Near the outlet of a turbomolecular pump, fixed blade rows stand between the turning ones and pass nitrogen downward. Please design half of such a row; the rotor is already complete when the rows go in, so they enter from the side.

Heights are from the row's underside. There it rests on a ring 148 to 153.88 mm across. At 3 mm a second ring of 148 mm bore presses down with 190 N, and its 154 mm skirt surrounds the row. The rotor rows end 1 mm below the underside and begin again at 4 mm. Their blades reach from 116 to 146 mm diameter, lie 20° from the disc's plane and rise in the direction of travel, which is anticlockwise seen from above, at 50,000 rpm. The rotor's hub is 42 mm across.

It works in vacuum and is baked at 80 °C. We need 3,200 halves a year.

A closed ring could not pass over the 146 mm rotor rows, so the row is split into two identical halves.

The 0.8 mm blades slope at 20° like the rotor's, but the other way, to take the gas that those throw down. Each half has 15 passages with 14 blades between them. Its ends stay solid, so the split cuts through no blade.

I turn a 6061 ring, 153.88 mm outside, 44 mm in the bore and 3 mm thick, mill the passages on five axes and split it by wire. The part stands still, so it needs no stronger alloy. The passages are 3.1 mm wide at the root, and their 1.5 mm corner radii let a 3 mm cutter through.

The thickness leaves 1 mm to the rotor on both sides. Inside 116 mm a plain web runs in to the bore, 1 mm from the hub, and leaves gas little way back.

CAD program (build123d, mm):

```python
"""Exhaust stator half. Its top lies at z = 0; its underside, from which the brief counts heights, at z = -3."""

from collections import namedtuple
from math import cos, pi, radians, sin, tan
from build123d import *

WIDE_PLAY = 0.12
EDGE = 0.5
THROAT_D = 148
STACK_D = 158
Stage = namedtuple("Stage", "angle height blade root_d blades vanes nose bore hub_d")
INLET = Stage(40, 9, 0.7, 88, 32, 26, 2.1, 46, 62)  # blades without twist
MIDDLE = Stage(30, 5, 0.8, 100, 35, 30, 1.8, 30, 42)
EXHAUST = Stage(20, 3, 0.8, 116, 33, 32, 1.5, 30, 42)
STAGES = [INLET] * 2 + [MIDDLE] * 3 + [EXHAUST] * 4
TIP_D = 146
GAP = 1
STATOR_D = 154
SPLIT = 0.3
SPACER_STEP = 2
GALLERY_Z, RETURN_D, RETURN_Z, RETURNS = 1, 2.5, 2.5, 16
PITCH = {stage: 2 * (stage.height + GAP) for stage in STAGES}


def section(*corners):
    """Half section of a round piece from corners (diameter, height); a third number is a chamfer."""
    with BuildSketch(Plane.XZ) as sketch:
        Polygon(*[(d / 2, z) for d, z, *_ in corners], align=None)
        for d, z, size in (corner for corner in corners if len(corner) == 3):
            chamfer(sketch.vertices().sort_by_distance((d / 2, z, 0))[0], size)
    return sketch.sketch


def band(outside, bore, low, high):
    """Half section of a plain ring."""
    return section((bore, low), (outside, low), (outside, high), (bore, high))


def radial(angle, r, z):
    """A place on the side of the pump, its z axis pointing outward."""
    return Rot(0, 0, angle) * Plane.YZ.offset(r).location * Pos(0, z)


def passage(stage, stator):
    """The gap between two blades: the plane square to their slope, and its corners in that plane."""
    count, hand, end = (stage.vanes, -1, TIP_D / 2) if stator else (stage.blades, 1, STACK_D / 2)
    slope = radians(stage.angle)
    plane = Plane((0, 0, -stage.height / 2), x_dir=(1, 0, 0), z_dir=(0, hand * cos(slope), sin(slope)))
    side = [(r, r * tan(pi / count) * sin(slope) - stage.blade / 2) for r in (stage.root_d / 2, end)]
    return plane, [(r, -w) for r, w in side] + side[::-1]


def passage_cutter(stage, stator):
    plane, corners = passage(stage, stator)
    with BuildPart() as cutter:
        with BuildSketch(plane) as outline:
            Polygon(*corners, align=None)
            fillet(outline.vertices(), stage.nose)
        extrude(amount=PITCH[INLET], both=True)
    return cutter.part


def disc_blank(stage):
    with BuildPart() as blank:
        revolve(section((stage.bore, 0, EDGE), (stage.bore, -PITCH[stage], EDGE), (stage.hub_d, -PITCH[stage]),
                        (stage.hub_d, -stage.height), (TIP_D, -stage.height), (TIP_D, 0)))
    return blank.part


def stator_blank(stage):
    with BuildPart() as blank:
        revolve(band(STATOR_D - WIDE_PLAY, stage.hub_d + 2 * GAP, -stage.height, 0))
    return blank.part


def make_rotor_disc(stage):
    cutter = passage_cutter(stage, stator=False)
    with BuildPart() as disc:
        add(disc_blank(stage))
        with PolarLocations(0, stage.blades):
            add(cutter, mode=Mode.SUBTRACT)
    return disc.part


def make_stator_half(stage):
    cutter, step = passage_cutter(stage, stator=True), 360 / stage.vanes
    with BuildPart() as half:
        add(stator_blank(stage))
        split(bisect_by=Plane.ZX.offset(SPLIT / 2))
        with PolarLocations(0, stage.vanes // 2 - 1, step, 180 - step):
            add(cutter, mode=Mode.SUBTRACT)
    return half.part


def make_spacer(stage, height=None, returns=RETURNS):
    """Stands on a stator's rim; its skirt holds both halves together and centres on the ring below.

    Gas that creeps up behind the stack gathers in the gallery over each skirt and returns to the blades; vent air takes the same way."""
    top, skirt = height or stage.height + 2 * GAP, -(stage.height + SPACER_STEP - EDGE)
    outside, spigot = STACK_D - WIDE_PLAY, STATOR_D - WIDE_PLAY
    with BuildPart() as spacer:
        revolve(section((THROAT_D, 0), (STATOR_D, 0), (STATOR_D, skirt, 0.3), (outside, skirt), (outside, GALLERY_Z, 0.3),
                        (spigot, GALLERY_Z), (spigot, top, 0.3), (THROAT_D, top)))
        if returns:
            with Locations(*[radial(360 * i / returns, STACK_D / 2, RETURN_Z) for i in range(returns)]):
                Hole(RETURN_D / 2, STACK_D - THROAT_D)
    return spacer.part


KINDS = {INLET: "Inlet", MIDDLE: "Middle", EXHAUST: "Exhaust"}
disc, half, spacer = ({stage: make(stage) for stage in KINDS} for make in (make_rotor_disc, make_stator_half, make_spacer))

result = half[EXHAUST]
```
